Design the wheel that a worm drives to turn a rover's arm about its upright axis.

- Worm: steel, single start, right hand, module 2, 24 mm pitch diameter, 20 degree flanks, at up to 110 rpm. Its axis lies 95.5 mm from the wheel's.
- The arm should turn at about 8 degrees a second.
- Torque at the wheel: 32 N m, with peaks of 45 N m.
- Hub: a 40 mm sleeve through the wheel, with a flange on the top face held by six M5 screws on a 60 mm circle.
- A 2 mm guard disc lies on the top face, held by three M4 screws on a 100 mm circle.
- It may weigh 1 kg at most.
- It runs in the open, in dust, damp and heat, with little grease.
- Yearly need: one.

110 rpm down to 8 degrees a second asks for about 83:1, so the wheel has 83 teeth and a pitch circle of 166.6 mm. Half of 166.6 + 24 is 95.3 mm, which leaves 0.2 mm of the centre distance for swelling. The teeth are also cut 0.3 mm thin, which gives 0.3 / (2 x tan 20) = 0.4 mm more. A wheel cut from dry PA6 would use up these 0.6 mm in ordinary air: about 3% of water makes it grow by some 0.7%, or 0.6 mm on its 85 mm radius. So the blank is seasoned to that damp before it is cut, and the 0.6 mm are kept for heat and wetter weather.

In bronze a wheel this size would weigh about 4 kg. In PA6 it weighs about 0.5 kg, and it runs on steel with little grease. The peak of 45 N m puts 540 N on the teeth. With a 22 mm face, one tooth carrying and a form factor of 0.38 for the thinned teeth, 540 / (22 x 2 x 0.38) = 32 MPa, which is bearable for moments; the rated torque gives 23 MPa.

The seasoned blank is turned and then hobbed, with the teeth slanted 4.8 degrees to match the worm's lead. The M5 threads are 12.5 mm deep and the M4 ones 12 mm, since nylon threads need length.

The part in CadQuery (millimetres):

```python
"""Worm wheel."""

import math
import cadquery as cq

PITCH = {3: 0.5, 4: 0.7, 5: 0.8, 6: 1, 8: 1.25}  # ISO metric coarse
LEAD_IN = 0.5
WORM_MODULE = 2
WORM_D = 24
WORM_TEETH = 83
WORM_FACE = 22
WORM_HELIX = math.degrees(math.asin(WORM_MODULE / WORM_D))
WHEEL_D = WORM_TEETH * WORM_MODULE / math.cos(math.radians(WORM_HELIX))  # pitch circle
WORM_BACKLASH = 0.3
WHEEL_BORE = 40
WHEEL_SCREWS = 60
LIP_SCREWS = 100


def polar(r, degrees):
    return r * math.cos(math.radians(degrees)), r * math.sin(math.radians(degrees))


def gear_outline(module, teeth, backlash, tip=1, root=1.25):
    """Involute teeth of 20 degrees, the first on +x."""
    pressure, pitch_r = math.radians(20), module * teeth / 2
    base_r, tip_r, root_r = pitch_r * math.cos(pressure), pitch_r + module * tip, pitch_r - module * root
    middle_r = (root_r + tip_r) / 2

    def half(r):
        roll = math.acos(base_r / r)
        thick = math.pi / 2 / teeth - backlash / (2 * pitch_r)
        return math.degrees(thick + math.tan(pressure) - pressure - math.tan(roll) + roll)

    outline = cq.Workplane("XY").moveTo(*polar(root_r, -half(root_r)))
    for k in range(teeth):
        middle = 360 * k / teeth
        if k > 0:
            outline = outline.lineTo(*polar(root_r, middle - half(root_r)))
        outline = (
            outline
            .threePointArc(polar(middle_r, middle - half(middle_r)), polar(tip_r, middle - half(tip_r)))
            .threePointArc(polar(tip_r, middle), polar(tip_r, middle + half(tip_r)))
            .threePointArc(polar(middle_r, middle + half(middle_r)), polar(root_r, middle + half(root_r)))
        )
    return outline.close().val()


def tapped_hole(d, depth):
    """A blind thread, with its tap drill two pitches deeper."""
    core, drilled = (d - PITCH[d]) / 2, depth + 2 * PITCH[d]
    corners = [(0, 0), (d / 2, 0), (d / 2, -depth), (core, -depth), (core, -drilled), (0, -drilled - 0.6 * core)]
    return cq.Workplane("XZ").polyline(corners).close().revolve(360, (0, 0), (0, 1)).val()


def seat(d, length, top=LEAD_IN):
    """A fitting bore from z = 0 up to length, with a lead-in at its top."""
    corners = [(0, 0), (d / 2, 0), (d / 2, length - top), (d / 2 + top, length), (0, length)]
    return cq.Workplane("XZ").polyline(corners).close().revolve(360, (0, 0), (0, 1))


twist = math.degrees(WORM_FACE / 2 * math.tan(math.radians(WORM_HELIX)) / (WHEEL_D / 2))
teeth = gear_outline(WHEEL_D / WORM_TEETH, WORM_TEETH, WORM_BACKLASH)
ends = [teeth.moved(cq.Location((0, 0, side * WORM_FACE / 2), (0, 0, 1), side * twist)) for side in (-1, 1)]

wheel_screw = tapped_hole(5, 12.5)
lip_screw = tapped_hole(4, 12)
top = cq.Workplane("XY", origin=(0, 0, WORM_FACE / 2))

result = (
    cq.Workplane(obj=cq.Solid.makeLoft(ends, True))
    .cut(seat(WHEEL_BORE, WORM_FACE).translate((0, 0, -WORM_FACE / 2)))
    .cut(top.polarArray(WHEEL_SCREWS / 2, 30, 360, 6).eachpoint(lambda loc: wheel_screw.moved(loc), True))
    .cut(top.polarArray(LIP_SCREWS / 2, 60, 360, 3).eachpoint(lambda loc: lip_screw.moved(loc), True))
)
```
